A robot arm's base has a connector panel on its back. This part seals the joint between panel and base against splashed coffee and wet cloths.

Heights are from the base's foot, widths from the panel's centre line.

- Panel: 106 wide, from 8 to 142 high, corners R8.
- Opening in the base: 82 wide, from 20 to 130 high.
- Six M4 screws at ±47, at heights 18, 75 and 132. Round each, a steel flange 8 mm across holds the panel exactly 1 mm off the base.
- The seal must not show past the panel's edge.
- Both faces are flat. The panel comes off for service.
- 600 a year.

The gap is fixed at 1 mm, so I choose closed-cell foam 1.5 mm thick: it is squeezed by a third and needs little force from six screws. A steel-rule die cuts it from sheet in one stroke.

The ring stays 0.4 mm inside the panel's edge and is 10.9 wide, so it ends just short of the opening. The six holes are 8.5 mm, to clear the 8 mm flanges, which would otherwise clamp the foam and open the gap. Each hole leaves only 1.35 mm of foam outside it, too little to trust. So the ring swells to a 7.5 mm radius round every hole. That puts 3.25 mm of foam on the inner side, of which 1.75 lies on the base's face, and the seal runs unbroken past the screws.

The model, in CadQuery:

```python
"""Panel gasket."""

import cadquery as cq

GASKET_FREE = 1.5
SLEEVE = {3: (4.2, 6.5, 0.5), 4: (5.5, 8, 1)}  # cover screws clamp flanged steel sleeves, which set the squeeze: body, flange, its thickness
PANEL_HALF, PANEL_Z, PANEL_RIM = 53, (8, 142), 12


def outline(inset=0.0):
    """Straight lines and tangent arcs round the corners, drawn in by inset."""
    return (
        cq.Workplane("XY", origin=(0, sum(PANEL_Z) / 2, 0))
        .rect(2 * (PANEL_HALF - inset), PANEL_Z[1] - PANEL_Z[0] - 2 * inset)
        .extrude(GASKET_FREE)
        .edges("|Z")
        .fillet(max(8 - inset, 4))
    )


spots = [(s * (PANEL_HALF - 6), z) for z in (18, 75, 132) for s in (1, -1)]
sleeve = SLEEVE[4][1]
width = PANEL_RIM - 1

pads = cq.Workplane("XY").pushPoints(spots).circle(sleeve / 2 + 3.5).extrude(GASKET_FREE)
holes = cq.Workplane("XY").pushPoints(spots).circle(sleeve / 2 + 0.25).extrude(GASKET_FREE)
opening = outline(inset=0.3 + width).cut(pads)

result = outline(inset=0.4).cut(opening).cut(holes)
```
